A 400 W servo motor turns a robot's forearm through a pair of spur gears. Design the gear on the motor.

Distances are from the shoulder of the motor shaft.

- Shaft: 11 mm, 18.5 mm long, with a 4 mm key from 2 to 16 mm and an M4 thread in its end for a screw and a 15 mm washer.
- The face of the motor's pilot is level with the shoulder and stands still. Its hole round the shaft is 17 mm.
- Mating gear: 44 teeth, module 1, 20° pressure angle, 35 mm from the shaft's axis. Its teeth lie from 11 to 18.5 mm.
- The gear turns in a round room of 32 mm.
- Torque 1.27 N·m rated, 3.6 N·m at the peak, in both directions; up to 6,000 rpm.
- Greased and closed off from dust.
- 1,200 a year.

The centre distance fixes the teeth: 35 − 22 leaves a 13 mm pitch radius, or 26 teeth of module 1. Their tips are 28 mm across, 2 mm clear of the room.

At the peak the teeth carry 3.6 / 0.013 = 280 N. Over the 7.5 mm in mesh that bends them with about 107 MPa. Constant reversing at 6,000 rpm calls for hard flanks, so the gear is turned and hobbed from 16MnCr5, then case-hardened.

The teeth run from 10 to 19 mm, a little past the mating gear at both ends, so small errors in height do not shorten the contact. A 20 mm hub fills the space down to 1 mm above the shoulder. It is smaller than the tooth roots, so the hob runs out freely, and it leaves 2.7 mm over the keyway.

Carried on to the shoulder, the hub would rub on the motor: its end would be 3 mm wider than the 17 mm hole in the pilot and have no gap to the pilot's face. The first 1 mm is therefore a 14 mm collar, which touches only the shaft's shoulder. The keyway reaches 7.3 mm from the axis, so it cuts right through this collar and leaves no thin bridge to crack in hardening. The key starts above it and the collar is only clamped: even a 7 kN pull of the screw presses it with only about 220 MPa.

The whole gear is 19 mm long, half a millimetre more than the shaft, so the end washer clamps the gear and not the shaft.

CAD program (build123d, mm):

```python
"""J4 pinion."""

import math
from typing import NamedTuple
from build123d import *

DRAFT = 1.5
LEAD = 0.5
FINE_LEAD = 0.3
KEY = {8: (2, 1), 11: (4, 1.8), 12: (4, 1.8), 14: (5, 2.3), 24: (8, 3.3), 60: (8, 2.5), 66: (6, 2.8)}  # DIN 6885: width, depth in the hub


class Gear(NamedTuple):
    module: float
    teeth: int
    start: float  # the teeth run from start to end along the blank
    end: float
    backlash: float = 0.05  # taken off each tooth

    @property
    def tip(self):
        return self.module * (self.teeth + 2) / 2


J4_PINION = Gear(1, 26, 10, 19)


class Servo(NamedTuple):
    square: float
    flange: float
    pilot: float
    pilot_length: float
    pcd: float
    screw: int
    shaft: float
    shoulder: float  # from the flange to the shaft's shoulder
    tip: float  # and to its end
    end_screw: int
    stator: float  # lengths behind the flange
    brake: float
    encoder: float


SERVO_60 = Servo(60, 7, 50, 3, 70, 5, 11, 3, 22, 4, 66, 26, 22)
EX, EY, EZ = Vector(1, 0, 0), Vector(0, 1, 0), Vector(0, 0, 1)


def polar(r, angle):
    return r * math.cos(math.radians(angle)), r * math.sin(math.radians(angle))


def facing(at, way, toward=None):
    """The plane through a point that looks along way; its x runs toward the given direction, or along the first free axis."""
    way = Vector(way).normalized()
    toward = Vector(toward) if toward is not None else EY if abs(way.X) > 0.7 else EX
    return Plane(origin=at, x_dir=toward - way * toward.dot(way), z_dir=way)


def oblong(u0, u1, v0, v1, r):
    return [(u0, v0, r), (u1, v0, r), (u1, v1, r), (u0, v1, r)]


def corner_arcs(corners):
    """For each corner (u, v, radius) of an outline: where its arc starts, passes and ends, and its centre."""
    arcs = []
    for before, here, after in zip(corners[-1:] + corners[:-1], corners, corners[1:] + corners[:1]):
        p, r = Vector(*here[:2]), here[2] if len(here) > 2 else 0
        a, b = (Vector(*before[:2]) - p).normalized(), (Vector(*after[:2]) - p).normalized()
        if not r:
            arcs.append((p, p, p, None))
            continue
        half, inward = math.acos(a.dot(b)) / 2, (a + b).normalized()
        centre = p + inward * (r / math.sin(half))
        arcs.append((p + a * (r / math.tan(half)), centre - inward * r, p + b * (r / math.tan(half)), centre))
    return arcs


def outline(corners):
    arcs = corner_arcs(corners)
    with BuildSketch() as sketch:
        with BuildLine():
            for (start, middle, end, centre), following in zip(arcs, arcs[1:] + arcs[:1]):
                if centre is not None:
                    ThreePointArc(start, middle, end)
                if (following[0] - end).length > 1e-6:
                    Line(end, following[0])
        make_face()
    return sketch.face()


def slab(axis, corners, start, end, edge=0, draft=DRAFT):
    """An outline in the other two coordinates, drawn along an axis from start to end with draft, its far edge rounded."""
    plane = {"x": Plane.YZ.offset(start), "y": Plane.XZ.offset(-start), "z": Plane.XY.offset(start)}[axis]
    with BuildPart() as part:
        extrude(outline(corners), abs(end - start), taper=draft)
        if edge:
            fillet(part.faces().sort_by(Axis.Z)[-1].edges(), edge)
    solid = part.solid()
    return plane * (solid if (end > start) != (axis == "y") else solid.mirror(Plane.XY))


def revolved(profile, at=(0, 0, 0), way=EZ, toward=None):
    """A profile of (radius, height, corner radius) turned about an axis."""
    with BuildPart() as part:
        revolve(Plane.XZ * outline(profile), Axis.Z)
    return facing(at, way, toward) * part.solid()


def chain(start, *steps):
    """Steps (diameter, end) laid end to end."""
    ends = [start, *(end for _, end in steps)]
    return [(d, a, b) for (d, b), a in zip(steps, ends)]


def stepped(outside, inside=(), edge=LEAD):
    """The profile of a turned piece from its steps (diameter, from, to), with a lead-in on every edge that stands out."""
    points = [(d / 2, z) for d, a, b in outside for z in (a, b)]
    points += [(d / 2, z) for d, a, b in inside[::-1] for z in (b, a)] or [(0, outside[-1][2]), (0, outside[0][1])]
    profile = []
    for before, here, after in zip(points[-1:] + points[:-1], points, points[1:] + points[:1]):
        a, b = Vector(*here) - Vector(*before), Vector(*after) - Vector(*here)
        if here[0] and a.cross(b).Z > 0 and min(a.length, b.length) > 2 * edge:
            profile += [tuple(Vector(*here) + way.normalized() * edge)[:2] for way in (-a, b)]
        else:
            profile.append(here)
    return profile


def tooth_outline(module, teeth, backlash):
    """Involute teeth of 20 degrees, the first on +x."""
    pitch = module * teeth / 2
    base, root, tip = pitch * math.cos(math.radians(20)), pitch - 1.25 * module, pitch + 1.1 * module

    def half(r):
        involute = lambda a: math.tan(a) - a
        lean = involute(math.radians(20)) - involute(math.acos(min(base / r, 1)))
        return math.degrees((math.pi * module / 2 - backlash) / (2 * pitch) + lean)

    foot = max(root, base)
    with BuildSketch() as sketch:
        with BuildLine():
            for k in range(teeth):
                at, step = 360 * k / teeth, 360 / teeth
                for side in (-1, 1):
                    ThreePointArc(*(polar(r, at + side * half(r)) for r in (foot, pitch, tip)))
                    if foot > root:
                        Line(polar(root, at + side * half(root)), polar(foot, at + side * half(foot)))
                Line(polar(tip, at - half(tip)), polar(tip, at + half(tip)))
                Line(polar(root, at + half(root)), polar(root, at + step - half(root)))
        make_face()
    return sketch.face()


def tooth_gaps(gear):
    with BuildPart() as part:
        with BuildSketch(Plane.XY.offset(gear.start)):
            Circle(gear.tip + 1)
            add(tooth_outline(gear.module, gear.teeth, gear.backlash), mode=Mode.SUBTRACT)
        extrude(amount=gear.end - gear.start)
    return part.part


def keyway(bore, start, end, play=0):
    """The key's room in a hub, on +x; with play, the key itself."""
    width, depth = KEY[bore]
    return slab("z", oblong(bore / 2 - 2, bore / 2 + depth - 10 * play, (play - width) / 2, (width - play) / 2, 0), start, end, draft=0)


COLLAR_D, COLLAR_H = 14, 1  # stands on the shaft's shoulder and keeps the hub off the motor's pilot


def gear_blank(gear, hub, bore):
    return chain(0, (COLLAR_D, COLLAR_H), (hub, gear.start), (2 * gear.tip, gear.end)), chain(0, (bore, gear.end))


J4_PINION_BLANK = gear_blank(J4_PINION, 20, SERVO_60.shaft)


def turned(steps, edge=LEAD):
    return revolved(stepped(*steps, edge))


gear = J4_PINION
blank = J4_PINION_BLANK

with BuildPart() as part:
    add(turned(blank, FINE_LEAD))
    add(keyway(*blank[1][0]), mode=Mode.SUBTRACT)
    add(tooth_gaps(gear), mode=Mode.SUBTRACT)

result = part.part
```
